- Tread of a small driven wheel on a pipe crawler. It grips ridges and lips that would otherwise ground the vehicle's belly.
- It sits on an aluminium hub, 52 mm in diameter and 22 mm wide; datum is the hub's inner edge, beside the vehicle.
- The belly lies 35 mm below the axle, and the tread should reach that line.
- The pipe wall curves up on the outer side.
- 120 N on the wheel and up to 6 N m, at 30 rpm, on wet, slimy concrete or steel.
- 20 a year, and little money for tooling.

Grip on a wet edge asks for soft rubber with open lugs, and the torque must not turn the tyre on its hub. Natural rubber is pressed and vulcanised straight onto the hub, in a simple mould that suits small numbers. The bond carries the torque: 6 N m at a radius of 26 mm is 231 N, over 3590 mm² only 0.06 MPa.

The tread is 70 mm across, level with the belly, which gives 9 mm of rubber. It is cylindrical for the inner 12 mm and then falls to 58 mm at the outer edge, where the pipe wall rises.

Twenty cross lugs stand 11 mm apart. On the cylindrical part the grooves between them are 3.5 mm deep and open outward, from 2.6 to about 4.4 mm, so that they leave the mould and shed dirt. Under them 5.5 mm of rubber remain there. On the cone they grow shallower and narrower: at the outer edge they are 1.5 mm deep and 2.6 mm wide, over 1.5 mm of rubber. Each lug has a sipe, 1.2 mm wide and deep, as a further edge in the slime.

CAD program (CadQuery, mm):

```python
"""Middle tyre."""

from math import pi
import cadquery as cq

MID_R = 35
MID_W = 22
MID_CORE = 26
MID_LUGS = 20


def turn(*points):
    """Revolves an outline of (radius, z) points about z."""
    return cq.Workplane("XZ").polyline(points).close().revolve(360, (0, 0, 0), (0, 1, 0))


radius = MID_R
width = MID_W
lugs = MID_LUGS
shoulder = 29
depth = 3.5

crown, gap = width / 2 + 1, 2 * pi * radius / lugs * 0.4

tread = turn(
    (MID_CORE, 0),
    (radius - 1, 0),
    (radius, 1),
    (radius, crown),
    (shoulder, width),
    (MID_CORE, width),
)

groove = (
    cq.Workplane("XY")
    .polyline([
        (shoulder - depth, -gap * 0.3),
        (radius - depth, -gap * 0.3),
        (radius + 1, -gap * 0.55),
        (radius + 1, gap * 0.55),
        (radius - depth, gap * 0.3),
        (shoulder - depth, gap * 0.3),
    ])
    .close()
    .extrude(width)
    .val()
)
grooves = (
    cq.Workplane("XY")
    .polarArray(0, 0, 360, lugs)
    .eachpoint(lambda loc: groove.moved(loc))
)

# a sipe along each lug
sipes = (
    cq.Workplane("XY")
    .polarArray(radius, 180 / lugs, 360, lugs)
    .rect(2.4, 1.2)
    .extrude(width)
)

carcass = turn(
    (MID_CORE, 0),
    (radius - depth, 0),
    (radius - depth, crown),
    (shoulder - 1.5, width),
    (MID_CORE, width),
)

result = tread.cut(grooves).cut(sipes).union(carcass)
```
